- Inside each removable wing, this piece guides the single bolt that keeps the wing on its joiner tube.
- Datum: the joiner's axis, with x outboard from the aircraft's centre plane and z up.
- A sleeve, 28 mm outside, runs through along x. The sleeve has a 7 mm cross hole and the tube in it a 5.8 mm one, at x 428.5.
- Bolt: M5 x 45, put in from below, head 8.5 mm. It is removed at every site.
- A plywood rib has its inboard face at x 438.5.
- The skins' inner faces are about 29 mm above and below the axis. The lower skin has a 10 mm access hole.
- Pull along the joiner: about 100 N, from a 1.3 kg wing at 8 g.
- Two for each aircraft, 100 a year.

The holes in sleeve and tube are loose, so this block alone must place the bolt. It has to wrap a round sleeve, guide a crossing bolt and offer a flat face to the rib. At 100 a year, printed PA12 does this without a tool.

The block is 20 mm long in x, which puts the bolt in its middle when its end is bonded to the rib. A 28.25 mm bore takes the sleeve. The outline is 34 x 42 mm with 10 mm corners, from 18 mm below the axis to 24 above, so it clears both skins.

The extra height is on top, where there is nearly 10 mm over the sleeve. It holds a 7 mm long M5 insert, because a thread cut in nylon would wear with weekly use. The bolt's hole is 5.2 mm. The head seats on the flat underside, and the bolt's tip ends 27 mm above the axis, still under the skin.

The part in build123d (millimetres):

```python
"""Bolt block. About the joiner's axis, which is x; x = 0 here is the bolt's axis, 428.5 from the aircraft's centre plane."""

from build123d import *

PLAY = 0.25  # play of a tab or pin in a laser-cut or printed piece
SLEEVE_D = 28
BOLT_BLOCK = (20, 34, 42)
BOLT_SEAT = -18
BOLT_GUIDE = 5.2
BOLT_INSERT = (6, 7)


def holes(d, *places):
    """Round holes in the sketch that is being drawn."""
    with Locations(*places):
        Circle(d / 2, mode=Mode.SUBTRACT)


with BuildPart() as block:
    with BuildSketch(Plane.YZ):
        with Locations((0, BOLT_SEAT + BOLT_BLOCK[2] / 2)):
            RectangleRounded(*BOLT_BLOCK[1:], 10)
        holes(SLEEVE_D + PLAY, (0, 0))
    extrude(amount=BOLT_BLOCK[0] / 2, both=True)
    with Locations((0, 0, BOLT_SEAT + BOLT_BLOCK[2])):
        CounterBoreHole(BOLT_GUIDE / 2, BOLT_INSERT[0] / 2, BOLT_INSERT[1])

result = block.part
```
